- Job: one of seven lengthwise sticks in a wooden wine shelf, spaced at 55.5 mm. Bottles of 76 mm diameter lie in the gaps between them.
- Front: glued into a strip whose back face has a groove 7 high and 7 deep, starting 5 above the shelf's underside.
- Below: two cross battens, 40 wide and 8 thick, centred 209 and 359 behind the strip's back face. They must end flush with the shelf's underside, which slides on guides.
- Bottles may not rest on the battens.
- The cabinet's rear wall is 432 behind the strip.
- Load: about 15 N per stick from the bottles.
- Air at 5 to 18 °C, damp; contact with labels.
- Five shelves per cooler and 20,000 coolers: 700,000 a year.

At 700,000 a year this must be a plain stick that a moulder and a few saws can make. It is beech, 30 × 12 mm and 413 long, with the grain along it, varnished except where it is glued.

The width follows from the bottle. Slats of 30 leave gaps of 25.5, which open to 31.5 at the top through 3 mm bevels. A bottle sinks 3.4 mm between them and clears the battens by 0.6 mm. With 4 mm bevels, or with 28 mm slats, the gaps would open to 33.5, the bottle would sink 3.9 mm and only 0.1 mm would be left. That is too little: a housing sawn 0.2 mm too deep would let the bottle rest on the batten. The bevels also take away the sharp edge under the label.

The front end is cut away 5 mm from below, which leaves a tongue 7 × 7 mm for the strip's groove. Two housings, 40 wide and 8 deep, let the battens in flush. The 4 mm of wood left above each one lies on the batten, but still bends a little, as the stick runs on past it. Even if the stick hung between the strip and the rear batten alone, all 15 N in the middle would give 15 × 359 / 4 = 1350 N·mm. On a section modulus of 70 mm³ that is 19 MPa, and beech breaks at about 100. The rear end stops 26 mm short of the wall.

The part in CadQuery (millimetres):

```python
"""Slat. y runs rearward, and the strip's back face is at y = 16; z = 0 is the shelf's underside."""

import cadquery as cq

SHELF_FRONT = 2
SHELF_REAR = 422
STRIP_T = 14
TONGUE = 7
TONGUE_Z = 5
SLAT_W = 30
SLAT_T = 12
BEVEL = 3
BATTEN_W, BATTEN_T, BATTENS = 40, 8, (225, 375)

SLAT_FRONT = SHELF_FRONT + STRIP_T - TONGUE

slat = (
    cq.Workplane("XY", origin=(0, SLAT_FRONT, 0))
    .box(SLAT_W, SHELF_REAR - SLAT_FRONT, SLAT_T, centered=(True, False, False))
    .faces(">Z")
    .edges("|Y")
    .chamfer(BEVEL)
)

tongue_cut = cq.Workplane("XY").box(
    SLAT_W, SLAT_FRONT + TONGUE, TONGUE_Z, centered=(True, False, False)
)
batten_cuts = (
    cq.Workplane("XY")
    .pushPoints([(0, y) for y in BATTENS])
    .rect(SLAT_W, BATTEN_W)
    .extrude(BATTEN_T)
)

result = slat.cut(tongue_cut).cut(batten_cuts)
```
